An electric forearm prosthesis hangs on the wearer's limb by this piece, which must hold about 60 N of arm and tool, or 310 N with a heavy bag, keep from turning, and seal for suction. Measured from the plane of a 2 mm sealing ring that works in the forearm's 84.3 mm bore, the limb ends 90 mm toward the hand, is a 45 x 55 mm oval 20 mm before that end, and is 68 mm wide over the elbow's condyles about 25 mm the other way, narrowing behind them; two 18 x 27 mm muscle electrodes sit 32 mm toward the hand on opposite sides, M3 screws come through the forearm at four points 13 mm toward the hand into pressed-in threaded inserts 4 mm across and 4 mm long, and a 4 x 2.5 mm air hose joins at the closed end. Each of the 200 a year fits a different scanned limb, is worn against skin all day, and must let the elbow bend.

No two are alike, so a mould is out. I print the socket in PA12 straight from the scan, with a 2.5 mm wall. Fresh from the powder it is rough and slightly porous, and would seep air and hold sweat, so I have it vapour-smoothed inside and out. The threaded inserts are pressed in after that. The oval end keeps it from turning on the limb.

For hanging, two wings reach past the condyles and close to 56 mm behind them. Each must open 6 mm to let the 68 mm elbow through. I make them flat leaves, cut free on both sides, that taper from about 2.9 mm at the root to 2.2 mm, so that the bending is spread along them. By my estimate they hold about 48 N together. Suction takes the rest of the 60 N, but can't be counted on for the bag's 310 N, which the wings alone would miss by 262 N. So the bag hangs from a shoulder harness, by two side straps to the forearm that bend at the elbow. I ask the harness's designer to make them for the full 310 N, 155 N each, and to have them taut when the arm hangs straight. I ask the forearm's designer for a hole for an M4 screw on each side, 8 mm from the ring's plane toward the elbow. There 155 N puts about 16 MPa on the hole's edge in the 2.5 mm wall; ASA, for one, yields at about 40. The wings leave 7 mm inside the forearm at that place, room for a thin nut that goes on once the socket is in. Without the harness on, the wearer must not carry the bag.

A flange carries the sealing ring in a groove that leaves it 1.6 mm of its 2 mm. Four bosses reach out to the forearm's wall, so the screws don't pull the socket out of shape. The electrodes sit on flats, in 20 x 29 mm openings that leave room for a soft holder. A barbed spigot takes the hose. The brim is rounded by 0.9 mm for the skin.

The part in FreeCAD (millimetres):

```python
"""Inner socket. y runs along the arm's axis toward the hand, x across the elbow; the sealing ring's plane is at y = -250.
Printed in PA12, then vapour-smoothed inside and out."""

import math
import FreeCAD as App
import Part
from FreeCAD import Vector

STATIC_GAP = 1.6
STATIC_GROOVE = 2.7
SHELL_LINE = [(29.5, -8), (29.8, -25), (30.6, -48), (33, -80), (34.5, -115), (35.8, -150), (37.3, -185), (42, -222), (45, -255), (46, -285)]
SHELL_T = 2.5
SOCKET_ROWS = [(-301, -34, 35, -37, 38, 2, 2, 0), (-287, -30, 31, -35, 37, 2, 2, 0), (-268, -40, 40, -34, 38.5, 1.9, 2.3, 0), (-247, -38, 38, -31, 37, 1.8, 2.3, -2),
               (-220, -35.5, 36.5, -33, 36.5, 1.7, 2.2, -1), (-158, -25, 25, -29, 31, 2, 2.2, 0)]
SOCKET_T, SOCKET_DOME, SOCKET_END = 2.5, 22, SOCKET_ROWS[-1][0]
WING_FLAT = [(-230, 30.5, 3.6), (-280, 34.4, 2.2)]  # y, half width inside, wall: each wing bends as a flat, tapered leaf; at y = -258 it leaves 7 to the forearm, for the nut of the harness's strap
SOCKET_TRIM = [(-255, 55), (-255, 15, 8), (-297, 11, 8), (-297, -9, 8), (-255, -11, 8), (-255, -26, 5), (-271, -30, 6), (-271, -55), (-310, -55), (-310, 55)]  # y, z: wings and the elbow's cup
SOCKET_SCREWS, SOCKET_SCREW_Y, SPIGOT_L = (45, 135, 225, 315), -237, 7
SOCKET_SEAL_Y, SOCKET_SEAL_BORE, BRIM_ROUND = -250, 84.3, 0.9
SPIGOT_R, BARB_R, AIR_WAY = 1.5, 1.8, 1.4  # for a hose 4 x 2.5
ELECTRODE = (18, 27, 10)
ELECTRODE_Y = -218
ELECTRODE_FLAT = 30.5
HOLDER_T = 1.2
HOLDER_SQUEEZE = 0.2
ELECTRODE_TILT = 7
X, Y, Z = Vector(1, 0, 0), Vector(0, 1, 0), Vector(0, 0, 1)
YZ = App.Placement(Vector(), App.Rotation(Y, Z, X))


def radial(angle, y, r, tilt):
    """The frame on the arm at that angle from z toward x: z points outward, y along the arm, tilted about x."""
    turn = App.Rotation(Y, angle)
    return App.Placement(turn.multVec(Vector(0, y, r)), turn * App.Rotation(X, -tilt))


def shell_r(y):
    (r0, y0), (r1, y1) = next(pair for pair in zip(SHELL_LINE, SHELL_LINE[1:]) if pair[1][1] <= y)
    return r0 + (r1 - r0) * (y - y0) / (y1 - y0)


def shell_slope(y):
    return math.degrees(math.atan((shell_r(y - 20) - shell_r(y + 20)) / 40))


ELECTRODES = [radial(angle, ELECTRODE_Y, ELECTRODE_FLAT, ELECTRODE_TILT) for angle in (90, 270)]  # over the flexors and the extensors


def path(corners):
    """A closed wire through the corners, each rounded by its radius."""
    spots, edges, ends = [Vector(*c[:2]) for c in corners], [], []
    for k, corner in enumerate(corners):
        here = spots[k]
        if len(corner) < 3:
            ends.append((here, here, here))
            continue
        a, b = (spots[k - 1] - here).normalize(), (spots[(k + 1) % len(spots)] - here).normalize()
        half = math.acos(a.dot(b)) / 2
        middle = here + (a + b).normalize() * (corner[2] / math.sin(half) - corner[2])
        ends.append((here + a * (corner[2] / math.tan(half)), middle, here + b * (corner[2] / math.tan(half))))
    for corner, p, q in zip(corners, ends, ends[1:] + ends[:1]):
        if len(corner) > 2:
            edges.append(Part.Arc(*p).toShape())
        if (p[2] - q[0]).Length > 1e-6:
            edges.append(Part.makeLine(p[2], q[0]))
    return Part.Wire(edges)


def outline(corners):
    return Part.Face(path(corners))


def rect(u0, u1, v0, v1, *radius):
    return [(u0, v0, *radius), (u1, v0, *radius), (u1, v1, *radius), (u0, v1, *radius)]


def across(corners, width, at=App.Placement()):
    """Extrudes an outline to both sides of its plane."""
    face = outline(corners).translated(Vector(0, 0, -width / 2))
    return face.extrude(Vector(0, 0, width)).transformed(at.toMatrix())


def turned(profile):
    """Revolves a profile of radii and levels about the arm's axis."""
    return outline(profile).rotated(Vector(), Y, -90).revolve(Vector(), Y, 360)


def spline(points, start, end):
    """A smooth curve through the points at even parameters, with those tangents at its ends."""
    last = len(points) - 1
    shares, ways = [0], [start]
    for k in range(1, last):
        shares.append(1 / (4 - shares[-1]))
        ways.append(((points[k + 1] - points[k - 1]) * 3 - ways[-1]) * shares[-1])
    ways.append(end)
    for k in range(last - 1, 0, -1):
        ways[k] = ways[k] - ways[k + 1] * shares[k]
    inner = [points[k] * 2 - points[k + 1] + (ways[k] * 2 + ways[k + 1]) * (1 / 3) for k in range(1, last)]
    poles = [points[0], points[0] + start * (1 / 3), *inner, points[-1] - end * (1 / 3), points[-1]]
    curve = Part.BSplineCurve()
    curve.buildFromPolesMultsKnots(poles, [4] + [1] * (last - 1) + [4], [float(k) for k in range(last + 1)], False, 3)
    return curve


def section(y, z0, z1, x0, x1, above, below, mid):
    """The outline of a sculpted body at one row; a fullness of 2 is an ellipse, 6 is nearly square."""
    z, half, curves = (z0 + z1) / 2, (z1 - z0) / 2, []
    for high, power in ((x1 - mid, above), (x0 - mid, below)):
        turns = [k * math.pi / 200 for k in range(201)]
        fine = [Vector(mid + high * round(math.sin(t), 9) ** (2 / power), y, z + half * math.copysign(abs(math.cos(t)) ** (2 / power), math.cos(t))) for t in turns]
        run = [0]
        for a, b in zip(fine, fine[1:]):
            run.append(run[-1] + (b - a).Length)
        inner = []
        for k in range(1, 14):
            s = run[-1] * k / 14
            i = sum(r <= s for r in run) - 1
            inner.append(fine[i] + (fine[i + 1] - fine[i]) * ((s - run[i]) / (run[i + 1] - run[i])))
        ways = [X * math.copysign(run[-1] / 14, side * high) for side in (1, -1)]
        curves.append(spline([fine[0], *inner, fine[-1]], *ways))
    curves[1].reverse()
    return Part.Wire([curve.toShape() for curve in curves])


def rounded(row, depth, dome):
    """Rows that close an end over that depth, as a dome or flat with a round edge."""
    y, z0, z1, x0, x1, above, below, mid = row
    z, out = (z0 + z1) / 2, []
    for f in (0.12, 0.2, 0.3, 0.4, 0.5, 0.6, 0.7, 0.8, 0.87, 0.93, 0.97, 0.99, 1):
        share, edge = (f, 0) if dome else (1, abs(depth) * (1 - f))
        out.append((y + depth * (1 - math.sqrt(1 - f * f)), z + (z0 - z) * share + edge, z + (z1 - z) * share - edge, mid + (x0 - mid) * share + edge, mid + (x1 - mid) * share - edge, above, below, mid))
    return out


def even(rows, count=26):
    """Rows at even steps, on curves that pass through the given ones and never overshoot them."""
    steps = [math.hypot(b[0] - a[0], max(abs(v - u) for u, v in zip(a[1:5], b[1:5]))) for a, b in zip(rows, rows[1:])]
    rates = [[(v - u) / h for u, v in zip(a, b)] for a, b, h in zip(rows, rows[1:], steps)]
    slopes = [rates[0], *([2 * p * q / (p + q) if p * q > 0 else 0 for p, q in zip(a, b)] for a, b in zip(rates, rates[1:])), rates[-1]]
    out = []
    for i in range(count):
        s, k = i * sum(steps) / (count - 1), 0
        while k < len(steps) - 1 and s > steps[k]:
            s, k = s - steps[k], k + 1
        t, h = s / steps[k], steps[k]
        out.append([(1 + 2 * t) * (1 - t) ** 2 * a + t * (1 - t) ** 2 * h * p + t * t * (3 - 2 * t) * b + t * t * (t - 1) * h * q for a, b, p, q in zip(rows[k], rows[k + 1], slopes[k], slopes[k + 1])])
    return out


def sculpted(rows, wall=0.0, start=0.0, end=0.0, dome=True):
    """A smooth solid along y, closed over the depths start and end. With a wall: the room inside, which runs past an open end."""
    near = [(rows[max(k - 1, 0)], rows[min(k + 1, len(rows) - 1)]) for k in range(len(rows))]
    rows = [(r[0], *(r[i] + wall * math.hypot(1, (b[i] - a[i]) / (b[0] - a[0])) * (1 if i % 2 else -1) for i in range(1, 5)), *r[5:]) for r, (a, b) in zip(rows, near)]
    for side, depth in ((1, start), (-1, end)):
        first, *rest = rows[::side]
        first = (first[0] + side * (wall if depth else -bool(wall)), *first[1:])
        rows = ((rounded(first, side * max(depth - wall, 1), dome) if depth else [first]) + rest)[::side]
    return Part.makeLoft([section(*r) for r in even(rows)], True, False, False, 8)


def forearm_body(wall=0.0):
    line = [Vector(0, y, wall - r) for r, y in SHELL_LINE]
    curve = Part.BSplineCurve()
    curve.interpolate(line)
    sides = Part.makePolygon([line[-1], Vector(0, line[-1].y, 0), Vector(0, line[0].y, 0), line[0]])
    return Part.Face(Part.Wire([curve.toShape(), *sides.Edges])).revolve(Vector(), Y, 360)


def socket_body(wall=0.0):
    """The limb's shape with its flats for the electrodes and the wings."""
    body = sculpted(SOCKET_ROWS, wall, end=SOCKET_DOME).rotated(Vector(), Y, 90)
    half = ELECTRODE[1] / 2 + 3 + wall / 2
    for site in ELECTRODES:
        body = body.cut(across([(60, -wall), (-half, -wall), (-half - 20, 20 - wall), (60, 20)], 80, site * YZ))
    flat = [(inside + thick * (1 - wall / SOCKET_T), y) for y, inside, thick in WING_FLAT]
    for side in (1, -1):
        body = body.cut(across([(side * x, y) for x, y in (*flat, (50, flat[1][1]), (50, flat[0][1]))], 80))
    return body


def static_groove(bore_d, y):
    """The section of the groove for an O-ring that seals in that bore."""
    return rect(bore_d / 2 - STATIC_GAP, bore_d / 2, y - STATIC_GROOVE / 2, y + STATIC_GROOVE / 2)


def socket_screws():
    return [radial(angle, SOCKET_SCREW_Y, shell_r(SOCKET_SCREW_Y), shell_slope(SOCKET_SCREW_Y)) for angle in SOCKET_SCREWS]


def spigot(root, tip):
    """The side of a barbed hose spigot between two levels."""
    barb = tip + (root - tip) * 0.4
    return [(SPIGOT_R, root), (SPIGOT_R, barb), (BARB_R, barb), (SPIGOT_R, tip)]


def on_brim(edge, brim):
    """Whether an edge follows the trimmed brim, rather than crossing the wall along x."""
    if isinstance(edge.Curve, Part.Line) and abs(edge.Curve.Direction.x) > 0.99999:
        return False
    first, last = edge.FirstParameter, edge.LastParameter
    spots = [edge.valueAt(t) for t in (first, (first + last) / 2, last)]
    return all(brim.distToShape(Part.Vertex(p.y, p.z, 0))[0] < 0.01 for p in spots)


end, rim = SOCKET_END, HOLDER_T - HOLDER_SQUEEZE
socket = socket_body()
forearm = forearm_body(SHELL_T + 0.05)
for seat in socket_screws():  # bosses that lie against the shell
    boss = Part.makeCone(6, 4, 13, Vector(0, 0, -13.5)).transformed(seat.toMatrix())
    socket = socket.fuse(boss.common(forearm))
socket = socket.fuse(turned([(0, end - 1), (4, end - 1), (4, end + 1), *spigot(end + 2, end + SPIGOT_L), (0, end + SPIGOT_L)]))
socket = socket.fuse(turned(rect(0, SOCKET_SEAL_BORE / 2 - 0.5, SOCKET_SEAL_Y - 3, SOCKET_SEAL_Y + 2.5))).removeSplitter()
socket = socket.cut(turned(static_groove(SOCKET_SEAL_BORE, SOCKET_SEAL_Y)))
socket = socket.cut(socket_body(SOCKET_T))
socket = socket.cut(across(SOCKET_TRIM, 120, YZ))
brim = path(SOCKET_TRIM)
socket = socket.makeFillet(BRIM_ROUND, [e for e in socket.Edges if on_brim(e, brim)])
socket = socket.cut(Part.makeCylinder(AIR_WAY / 2, SPIGOT_L + 5, Vector(0, end + SPIGOT_L, 0), Vector(0, -1, 0)))
for site in ELECTRODES:
    width, length = ELECTRODE[0] + 2 * rim, ELECTRODE[1] + 2 * rim
    socket = socket.cut(across(rect(-width / 2, width / 2, -length / 2, length / 2, 3 + rim), 12, site))
for seat in socket_screws():
    depth = SHELL_T + 4.3
    socket = socket.cut(Part.makeCylinder(2, depth, Vector(0, 0, -depth)).transformed(seat.toMatrix()))

result = socket
Part.show(result)
```
